Holds the rod that carries a robot's welding gun. Datum: the flat adapter plate behind it; the rod points away from the plate.

- Adapter: 91 mm across and 8 mm thick, with eight M5 threads right through it on a 74 mm circle, every 45° from 0°. Two dowels stand out 6.5 mm, 30 mm from the axis: 6 mm at 112.5°, 5 mm at 292.5°. All angles run counter-clockwise, seen from the adapter.
- Rod: 27 mm in diameter, on the axis. Its end has three M6 threads on a 15 mm circle (0, 120, 240°) and a 5 mm dowel hole 9.5 mm from the axis at 180°.
- The unit must come off the adapter with the rod in place.
- Load: 150 N sideways, 530 mm from the datum and 147 mm off the axis.
- Room: 95 mm diameter, 30 mm thick.
- 300 a year.

The rod is the lever here, so its seat sets the thickness. The disc is 21 mm thick: 8 mm of bore round the rod, 6.5 mm clamped by the rod's screws and 6.5 mm to sink their heads below the adapter's face.

At the rod's end the knock makes 150 N x 0.517 m = 78 N m. Three M6 at 8.3 kN keep that face shut up to 25 kN x 13.5 mm / 4 = 84 N m. That is close, and the bonded bore is the reserve. The 22 N m of twist would press the dowel's hole with 84 MPa if the dowel took it alone.

The eight M5 heads are counterbored from the rod's side, well outside the rod, so a key reaches them. The 6 mm dowel has a round hole and the 5 mm one a slot.

6061-T6 bears all this. The disc, 89 mm across, is turned and then drilled and milled.

CAD program (build123d, mm):

```python
"""Extension flange. z = 0 is its face on the rod's side; the adapter's face lies at z = 21, and the rod points to -z."""

from math import cos, dist, radians, sin
from build123d import *

LEAD = 0.5  # lead-in chamfer
SLIP = 0.015
DOWEL_PLAY = 0.01
DOWEL_SLOT = 2
RING_SCREWS = 8  # in the extension's flange
CLEAR = {3: 3.4, 4: 4.5, 5: 5.5, 6: 6.6, 8: 9}
HEAD = {3: 5.5, 4: 7, 5: 8.5, 6: 10, 8: 13, 16: 24}
ISO_DOWEL = (6, 12)
DISC_R, DISC_THICK, DISC_CIRCLE, DISC_SCREW, DISC_SINK = 44.5, 21, 37, (5, 20), 8.5
DISC_DOWEL_R, DISC_DOWEL_ANGLES = 30, (112.5, 292.5)
DISC_DOWELS, DOWEL_SEAT, DOWEL_DEPTH = (ISO_DOWEL, (5, 12)), 5.5, 7.5  # unequal, so that it fits one way; the thin one enters a slot
DOWEL_SINK = 3  # the dowels' holes are counterbored like the screws'
ROD_R = 13.5
ROD_SEAT, ROD_SCREW, ROD_SCREWS, ROD_CIRCLE, ROD_SINK = 8, (6, 20), 3, 7.5, 6.5  # the rod is bonded into its seat, and drawn home by screws
ROD_DOWEL, ROD_DOWEL_R = (5, 12), 9.5  # between two of the screws, it clocks the rod and takes its twist


def polar(radius, angle):
    return radius * cos(radians(angle)), radius * sin(radians(angle))


def spaced(count, start=0):
    return [start + 360 * k / count for k in range(count)]


def around(radius, angles, z=0):
    return [Pos(*polar(radius, a), z) for a in angles]


FLIP = Rot(180, 0, 0)


def broken(profile):
    """A closed profile of (r, z) corners; a third number is that corner's chamfer."""
    points = []
    for k, (r, z, *chamfer_size) in enumerate(profile):
        for other in (profile[k - 1], profile[(k + 1) % len(profile)]) if chamfer_size else ():
            share = chamfer_size[0] / dist((r, z), other[:2])
            points.append((r + (other[0] - r) * share, z + (other[1] - z) * share))
        if not chamfer_size:
            points.append((r, z))
    return points


def section(profile, plane=Plane.XZ):
    with BuildSketch(plane) as sketch:
        with BuildLine():
            Polyline(broken(profile), close=True)
        make_face()
    return sketch.sketch


def bore(diameter, depth):
    """A plain hole from z = 0 down."""
    Cylinder(diameter / 2, depth, align=(Align.CENTER, Align.CENTER, Align.MAX), mode=Mode.SUBTRACT)


def counterbored(thread, sink, depth):
    bore(HEAD[thread] + 1, sink)
    bore(CLEAR[thread], depth)


def slotted(width, depth):
    """A dowel's slot from z = 0 down, along x."""
    with BuildSketch() as slot:
        SlotCenterToCenter(DOWEL_SLOT, width)
    with BuildPart() as room:
        extrude(slot.sketch, -depth)
    return room.part


DISC_PROFILE = [(0, ROD_SEAT), (ROD_R + SLIP, ROD_SEAT), (ROD_R + SLIP, 0, LEAD), (DISC_R, 0, LEAD), (DISC_R, DISC_THICK, LEAD), (0, DISC_THICK)]
ROD_SPOTS, ROD_DOWEL_SPOT = [polar(ROD_CIRCLE, a) for a in spaced(ROD_SCREWS)], (-ROD_DOWEL_R, 0)
DISC_DOWEL_SPOTS = [Rot(0, 0, a) * Pos(DISC_DOWEL_R, 0) for a in DISC_DOWEL_ANGLES]

with BuildPart() as disc:
    revolve(section(DISC_PROFILE), Axis.Z)
    with Locations([place * FLIP for place in around(DISC_CIRCLE, spaced(RING_SCREWS))]):
        counterbored(DISC_SCREW[0], DISC_SINK, DISC_THICK)
    for spot, (diameter, _) in zip(DISC_DOWEL_SPOTS, DISC_DOWELS):
        with Locations(spot * Pos(0, 0, DISC_THICK)):
            bore(diameter + 2 * DOWEL_PLAY, DISC_THICK)
    with Locations([spot * FLIP for spot in DISC_DOWEL_SPOTS]):
        bore(HEAD[DISC_SCREW[0]] + 1, DOWEL_SINK)
    with Locations(DISC_DOWEL_SPOTS[1] * Pos(0, 0, DISC_THICK)):
        add(slotted(DISC_DOWELS[1][0] + 2 * DOWEL_PLAY, DOWEL_DEPTH), mode=Mode.SUBTRACT)
    with Locations([(*spot, DISC_THICK) for spot in ROD_SPOTS]):
        counterbored(ROD_SCREW[0], ROD_SINK, DISC_THICK)
    with Locations(Pos(*ROD_DOWEL_SPOT, ROD_SEAT) * FLIP):
        bore(ROD_DOWEL[0] + 2 * DOWEL_PLAY, DOWEL_SEAT)

result = disc.part
```
